- Closes the underside of a 240 g folding quadcopter and carries its rear arm pivots and a 2 W video board. Datum: x aft, y right, z up from the ground.
- Body above: rim at z 9.3, x -37.2 to 60.5, y ±18.4. Pilots for 1.4 mm screws at (-29.3, ±14.9), in 5 mm recesses up to z 11.3, and (55.6, ±22), face z 12.2.
- Pivot pins at (47, ±29.5): D-shaped flange 7.8 x 6.8 x 1.1, flat end facing forward and 6° outboard, standing 0.2 above z 12.2, with a 2 mm screw from below. The body holds their top ends, from z 19.8 up. Each takes 1.5 N of lift, 73.5 mm out.
- Video board 45 x 24: underside z 7.1, screws at (4, -9.5) and (43, 9.5), heat spreader over x 15 to 38, y ±10. Its 5 mm lens looks down at (8, 0).
- A driver must reach screws at (54, ±10) from below.
- Rubber feet, 7 across and 2.5 high, at (-3.5, ±10) and (54, ±10); 6 N on one.
- Dry weather; 100,000 a year.

The cover has to be a tray for the board and a bearing seat for two arms at once. At 100,000 a year I mould it in ABS, in a plain two-plate tool that opens vertically.

The middle is a pod with a 1.1 mm floor, 1.2 mm sides and a sloping front up to 1.8 mm thick. Its floor lies at z 2.5, which the feet's height fixes. Six slots, 1.3 mm wide, sit under the heat spreader, and a 5.4 mm hole clears the lens. Two 4 mm driver holes lie where the rear feet go, so the feet hide them.

Under each pivot a rounded, hollow foot rises from z 6 to 12.2. A socket 0.9 mm deep takes the pin's flange. Its D shape lets the pin in one way only and stops it turning. The pin's screw clamps on 1.1 mm of plastic.

The front screw bosses stand 2 mm above the rim, up to the body's faces at z 11.3, so they also locate the cover. All four body screws sit in 3 mm counterbores.

CAD program (CadQuery, mm):

```python
"""Belly cover."""

import math
import cadquery as cq

SIDES = (-1, 1)  # left, right
WALL, DRAFT, PLAY = 1.1, 1, 0.1
COVE = 0.55
SHUT_OFF = 3.5
SMALL_PILOT, SMALL_CLEAR, SMALL_SUNK, SMALL_BOSS = 1.1, 1.6, 3, 3.2
PIVOT_CLEAR, PIVOT_SUNK = 2.2, 4.2  # wafer head
SEAT, PIVOT_SEAT = 1, 1.1  # plastic under a screw's head
Z_BELLY = 2.5
Z_FLOOR = 9.3
Z_DECK = 29.3
X_TAIL = 60.5
SHELL_SCREWS = [(-45, 22.5), (54, 10)]
CURL = 80
BODY_FOOT = (-37.2, 18.4)
BODY_CORNER = 5
HIP = [(41.3, 17, 0), (41.3, 35.2, 2.5), (52.8, 35.2, 2), (54.2, 30.2, 1), (57.5, 27, 2), (X_TAIL, 17, 0)]
BELLY_SCREWS, Z_BELLY_BOSS = [(-29.3, 14.9), (55.6, 22)], 11.3
DRIVER_HOLE = 4  # reaches the top shell's rear screws
Z_CHINE, CHINE_IN, RIM_LAND = 7.8, [2.4, 0.5, 2.4, 2.6], 0.6  # its left side, tail, right side and front draw in so far
POD_TOP, POD_BOTTOM = (-15, 59.3, 14.9), (-8.5, 59, 14.1)  # x from, x to, half width
FOOT = [(HIP[0][0], 12, 0), (*HIP[1][:2], 4.5), (51.5, HIP[1][1], 5), (*HIP[4][:2], 5), (X_TAIL - 0.2, 17.6, 3), (X_TAIL - 0.2, 12, 0)]
FOOT_Z, FOOT_FLANKS = 6, [(6, 1.3), (14, 1.4), (18, 1.2), (3, 0.5), (5, 0.7), (1, 0)]
FOOT_ROOM = [(43.8, 12, 0), (43.8, 24.6, 1), (50.2, 24.6, 1), (52, 28.6, 0.8), (54.6, 25.2, 0.8), (52.7, 23.6, 1), (52.7, 18.4, 1), (57.4, 18.4, 1), (57.4, 12, 0)]
VENTS, VENT_X, VENT_WIDE = (2.2, 5.2, 8.2), (15, 38), 1.3
Z_VIDEO = 7.1
VIDEO_SCREWS = [(4, -9.5), (43, 9.5)]
FLOW_X = 8
FLOW_D = 5
REAR_X, REAR_Y, REAR_Z, REAR_ROOT = 47, 29.5, 6.9, 5.5
PIN_FLANGE, PIN_KEY_DEEP, PIN_PROUD = [(-4.4, -3.4, 3.2), (3.4, -3.4, 1), (3.4, 3.4, 1), (-4.4, 3.4, 3.2)], 0.9, 0.2
Z_FOOT_TOP = REAR_Z + REAR_ROOT - PIN_PROUD  # a rear pin's seat, where the foot meets the lug above it
DETENT_TURN = -11
OVER_CENTRE = 5  # added to DETENT_TURN, it sets the pin's flange 6 degrees off the x axis


def slope(degrees):
    return math.tan(math.radians(degrees))


def turned(point, degrees):
    c, s = math.cos(math.radians(degrees)), math.sin(math.radians(degrees))
    return (point[0] * c - point[1] * s, point[0] * s + point[1] * c, *point[2:])


def pairs(places):
    """Each place on the left and on the right."""
    return [(x, side * y) for x, y in places for side in SIDES]


def rect(x0, x1, y0, y1, r=0):
    return [(x0, y0, r), (x1, y0, r), (x1, y1, r), (x0, y1, r)]


def grown(corners, by):
    """The outline moved outward: by one distance, or by one for each edge."""
    n = len(corners)
    by = by if isinstance(by, list) else [by] * n
    points = [cq.Vector(x, y, 0) for x, y, _ in corners]
    hand = math.copysign(1, sum(a.cross(b).z for a, b in zip(points, points[1:] + points[:1])))
    out = []
    for k, (_, _, radius) in enumerate(corners):
        a, b = (points[k] - points[k - 1]).normalized(), (points[(k + 1) % n] - points[k]).normalized()
        turn = a.cross(b).z
        moved = points[k] + (a * by[k] - b * by[k - 1]) * (hand / turn)
        out.append((moved.x, moved.y, radius and max(radius + math.copysign(1, turn * hand) * (by[k] + by[k - 1]) / 2, 0.2)))
    return out


def outline(corners, z):
    """A wire at height z through corners (x, y, radius)."""
    points, ends = [cq.Vector(x, y, z) for x, y, _ in corners], []
    for k, (_, _, radius) in enumerate(corners):
        p = points[k]
        a, b = (points[k - 1] - p).normalized(), (points[(k + 1) % len(points)] - p).normalized()
        half = math.acos(a.dot(b)) / 2
        ends.append((p + a * (radius / math.tan(half)), p + (a + b).normalized() * (radius / math.sin(half) - radius), p + b * (radius / math.tan(half))))
    edges = []
    for (start, middle, end), following in zip(ends, ends[1:] + ends[:1]):
        if (end - start).Length > 1e-6:
            edges.append(cq.Edge.makeThreePointArc(start, middle, end))
        edges.append(cq.Edge.makeLine(end, following[0]))
    return cq.Wire.assembleEdges(edges)


def tiers(levels, ruled=True):
    """Straight flanks from outline to outline; levels are (height, corners)."""
    return cq.Workplane(obj=cq.Solid.makeLoft([outline(corners, z) for z, corners in levels], ruled))


def pad(corners, z0, z1, draft=DRAFT):
    """An outline extruded from z0 to z1, drawing in by its draft."""
    return tiers([(z0, corners), (z1, grown(corners, -abs(z1 - z0) * slope(draft)))])


def pegs(places, d, z0, z1, draft=DRAFT):
    """Round bosses or holes, d across at z0, drawing in toward z1."""
    high, origin, way = abs(z1 - z0), cq.Vector(0, 0, 0), cq.Vector(0, 0, math.copysign(1, z1 - z0))
    if draft:
        peg = cq.Solid.makeCone(d / 2, d / 2 - high * slope(draft), high, origin, way)
    else:
        peg = cq.Solid.makeCylinder(d / 2, high, origin, way)
    return cq.Workplane("XY", origin=(0, 0, z0)).pushPoints(places).eachpoint(lambda place: peg.moved(place), True)


def curled(z0, z1):
    """Levels of a flank that curls under on an ellipse from z0 to z1: height, and the share of the curl there."""
    turns = [math.radians(CURL * k / 5) for k in range(6)]
    return [(z0 + (z1 - z0) * math.sin(a) / math.sin(turns[-1]), (1 - math.cos(a)) / (1 - math.cos(turns[-1]))) for a in turns]


def pin_key():
    """The socket for a hinge pin's flange, which fits one way only."""
    return [(REAR_X - u, REAR_Y - v, r) for u, v, r in (turned(c, DETENT_TURN + OVER_CENTRE) for c in grown(PIN_FLANGE, 0.05))]


def belly_bosses():
    """The belly cover's front and rear screws: their places, and the height at which their bosses meet the lower body's."""
    return [(pairs([place]), z) for place, z in zip(BELLY_SCREWS, (Z_BELLY_BOSS, Z_FOOT_TOP))]


def pod(x0, x1, y, wall=0):
    return rect(x0 + 1.4 * wall, x1 - wall, wall - y, y - wall, 4 - wall)


def belly_skin():
    """The belly cover's tray and pod."""
    x, half = BODY_FOOT
    rim = [(x, -half, BODY_CORNER), (X_TAIL, -half, 0.5), (X_TAIL, half, 0.5), (x, half, BODY_CORNER)]
    tray = tiers([(Z_CHINE, grown(rim, [-d for d in CHINE_IN])), (Z_FLOOR - RIM_LAND, grown(rim, -0.03)), (Z_FLOOR, rim)])
    skin = tray.union(tiers([(Z_BELLY, pod(*POD_BOTTOM)), (Z_CHINE + 0.3, pod(*POD_TOP))]))
    chine = next(f for f in skin.faces().vals() if abs(f.Center().z - Z_CHINE) < PLAY)
    return skin.newObject([e for wire in chine.innerWires() for e in wire.Edges()]).fillet(COVE)


def belly_room():
    """The room inside the tray and pod."""
    top = pod(*POD_TOP, WALL)
    room = tiers([(Z_BELLY + WALL, pod(*POD_BOTTOM, WALL)), (Z_CHINE + WALL, top), (Z_FLOOR + 3, grown(top, 0.1))])
    room = room.faces("<Z").edges().fillet(COVE)
    half = POD_TOP[2] - WALL - 0.4
    front = rect(BODY_FOOT[0] + CHINE_IN[-1] + WALL, POD_TOP[0] + 10, -half, half, 3)
    return room.union(pad(front, Z_CHINE + WALL, Z_FLOOR + 3, draft=-DRAFT))


def belly_rim():
    """Seen from the nose: all that lies above the belly cover, whose rim steps up to the feet on each side of the lower body."""
    y = BODY_FOOT[1] + PLAY
    half = [(y, Z_FLOOR), (y + (Z_FOOT_TOP - Z_FLOOR) * slope(SHUT_OFF), Z_FOOT_TOP), (60, Z_FOOT_TOP), (60, Z_DECK)]
    return half + [(-y, z) for y, z in reversed(half)]


def hinge_foot():
    """The rounded boss under the right rear arm."""
    levels = [(z, grown(FOOT, [(z - Z_FOOT_TOP) * slope(lean) - curl * under for lean, under in FOOT_FLANKS]))
              for z, curl in curled(Z_FOOT_TOP, FOOT_Z)]
    return tiers(levels, ruled=False).cut(cq.Workplane("YZ").polyline(belly_rim()).close().extrude(80))


foot, hinges = hinge_foot(), pairs([(REAR_X, REAR_Y)])
belly = belly_skin().union(foot).union(foot.mirror("XZ"))

foot_room = pad(grown(FOOT_ROOM, PLAY), Z_FOOT_TOP, FOOT_Z + WALL).faces("<Z").edges().fillet(COVE)
room = belly_room().union(foot_room).union(foot_room.mirror("XZ"))
belly = belly.cut(room.cut(pegs(VIDEO_SCREWS, SMALL_BOSS, Z_VIDEO, Z_BELLY, -DRAFT)))

belly = belly.union(pegs(pairs(BELLY_SCREWS[:1]), SMALL_SUNK + 1.8, Z_CHINE + 0.9, Z_BELLY_BOSS, DRAFT / 2))
for places, z in belly_bosses():
    belly = belly.cut(pegs(places, SMALL_SUNK, z - SEAT, FOOT_Z, -DRAFT / 2))
    belly = belly.cut(pegs(places, SMALL_CLEAR, Z_CHINE, z, 0))
belly = belly.cut(pegs(hinges, PIVOT_SUNK, Z_FOOT_TOP - PIN_KEY_DEEP - PIVOT_SEAT, FOOT_Z, -DRAFT))
belly = belly.cut(pegs(hinges, PIVOT_CLEAR, FOOT_Z, Z_FOOT_TOP, 0))
belly = belly.cut(pegs(VIDEO_SCREWS, SMALL_PILOT, Z_VIDEO, Z_VIDEO - 3.75, 0))

key = cq.Workplane("XY").add(outline(pin_key(), Z_FOOT_TOP)).toPending().extrude(-PIN_KEY_DEEP)
belly = belly.cut(key).cut(key.mirror("XZ"))

openings = (  # vents, lens hole and driver holes
    cq.Workplane("XY", origin=(0, 0, Z_BELLY))
    .pushPoints(pairs([(sum(VENT_X) / 2, y) for y in VENTS]))
    .slot2D(VENT_X[1] - VENT_X[0], VENT_WIDE)
    .pushPoints([(FLOW_X, 0)])
    .circle(FLOW_D / 2 + 0.2)
    .pushPoints(pairs(SHELL_SCREWS[1:]))
    .circle(DRIVER_HOLE / 2)
    .extrude(WALL)
)
result = belly.cut(openings)
```
